Two camera cores and a small gyro have to sit on one part, so that they go into a drone's camera head together and stay aligned. Seen from the front and measured from the head's centre (x, z), the housing offers M2 threads at 3, −28; −8.5, 15 and 17, 15, all in one plane. The thermal core, 19 g, has a 16 mm barrel at 3, −5 and M2 threads 8.3 mm down and left and 8.3 mm up and right of it; the day core, 7 g, has an 11 mm barrel at 3, 23.5 and M2 threads 6.2 mm below and to either side. Both barrels point forward through it. The gyro, 14 × 7 mm, is at 3, −21 on the back. The room is 43 × 65 mm with 8 mm cut off its corners, and the pitch motor's wall reaches in to x −15.5 between z −10 and 13, where the leads enter. The head is sealed. 300 a year.

On each side the mating faces lie in one plane, so the part can be a flat plate: 1.5 mm aluminium 6061-T6, laser-cut. The cut sets every hole in one go and needs no tool. Both cores bear on the same flat face, which keeps the two lenses pointing the same way. The play of M2 screws in 2.2 mm holes still lets the day core turn by 0.9° and the thermal core by 0.5° about their axes, so the two pictures are lined up before the screws are tightened. For 26 g of cameras on three screws, 1.5 mm is ample.

The barrels pass through holes of 16.3 and 11.3 mm. That leaves 0.15 mm all round, so the screws and not the lenses carry the load. All seven screw holes are 2.2 mm for M2.

The outline follows the screws and the room. Beside the motor's wall the left edge steps back to x −9.5, which leaves 6 mm for the leads up to z 6; above that it widens to x −12, to give the screw at −8.5, 15 its edge, and leaves 3.5 mm at the wall's upper end. Below the thermal core the plate stays whole, as a flat place to bond the gyro. The corners are rounded by 2 mm.

The model, in OpenSCAD:

```openscad
// Camera carrier, lying flat: x and y here are the brief's x and z from the head's centre; the back is at z 0, and the front faces +z.

$fn = 96;

LENS_X = 3;
THERMAL_Z = -5;
DAY_Z = 23.5;
CARRIER_T = 1.5;
CARRIER_SCREWS = [[3, -28], [-8.5, 15], [17, 15]];
CAMERA_SCREWS = [
    [LENS_X - 8.3, THERMAL_Z - 8.3],
    [LENS_X + 8.3, THERMAL_Z + 8.3],
    [LENS_X - 6.2, DAY_Z - 6.2],
    [LENS_X + 6.2, DAY_Z - 6.2]
];
eps = 0.01;

module bores(spots, d, depth) {
    for (p = spots)
        translate([p[0], p[1], -eps])
            cylinder(d = d, h = depth + 2 * eps);
}

// The polygon with its outer and inner corners rounded to r.
module outline(points, r) {
    offset(r = r) offset(delta = -r)
        offset(r = -r) offset(delta = r)
            polygon(points);
}

difference() {
    linear_extrude(CARRIER_T)
        outline([
            [-3, -31.5], [9, -31.5], [20.5, -16], [20.5, 22], [11, 32],
            [-6, 32], [-12, 19], [-12, 11], [-9.5, 6], [-9.5, -18]
        ], 2);
    bores([[LENS_X, THERMAL_Z]], 16.3, CARRIER_T);
    bores([[LENS_X, DAY_Z]], 11.3, CARRIER_T);
    bores(concat(CARRIER_SCREWS, CAMERA_SCREWS), 2.2, CARRIER_T);
}
```
